- A clear guard over a satellite has a large, thin lid; this strip stiffens it from above.
- Datum: the middle of the strip's line on the lid's upper face.
- Lid: clear acrylic, 5 mm thick. The strips lie 300 mm apart on it.
- Two walls, 798 mm apart, close the strip's ends and rise 20 mm above the lid; it may not stand higher.
- Three other strips, 5 mm thick and just as high, cross it at right angles at x = -265, 0 and 265 mm. They are lowered on from above, and must also reach the lid.
- Sheet thickness varies by several tenths of a millimetre.
- The view of the cells below should stay clear.
- Indoors, light handling. Three a year.

To stay out of the view, the rib is clear acrylic like the lid, and the same solvent or adhesive joins both. It is laser-cut from 5 mm sheet, 798 mm long, and uses the full 20 mm of height.

Height is what pays. A 300 mm strip of bare lid has a second moment of 3,100 mm⁴; with the rib bonded on it has about 21,000, nearly seven times as much.

Where the other strips cross, both are halved. This one is cut from its upper edge, as they come down from above. The slots are 6 mm wide and 10.5 mm deep: 1 mm of play for the sheet's scatter, and half a millimetre in depth so that both strips still touch the lid. Only 9.5 mm of rib is left there, and the gain falls to about twice the bare lid. The crossing strip stands loose in its slot, and helps this rib only if the gaps, about half a millimetre a side, are filled. That takes a gap-filling acrylic cement; thin solvent doesn't bridge them.

The part in CadQuery (millimetres):

```python
"""Guard cross rib.

x runs along the strip and y upward; the origin is the middle of its height, 10 mm above the lid's upper face.
"""

import cadquery as cq

HALVING_PLAY = 1  # where ribs cross; it takes up the scatter of the sheet's thickness
GUARD_X = (-418, 390)
GUARD_T = 5
GUARD_RIM = 20
GUARD_RIBS_X = (-265, 0, 265)


def length(span):
    return span[1] - span[0]


long = length(GUARD_X) - 2 * GUARD_T
crossings = GUARD_RIBS_X
edge = 1
high = GUARD_RIM
thick = GUARD_T

slots = (
    cq.Workplane("XY")
    .pushPoints([(x, edge * high / 2) for x in crossings])
    .box(thick + HALVING_PLAY, high + HALVING_PLAY, thick)
)

result = cq.Workplane("XY").box(long, high, thick).cut(slots)
```
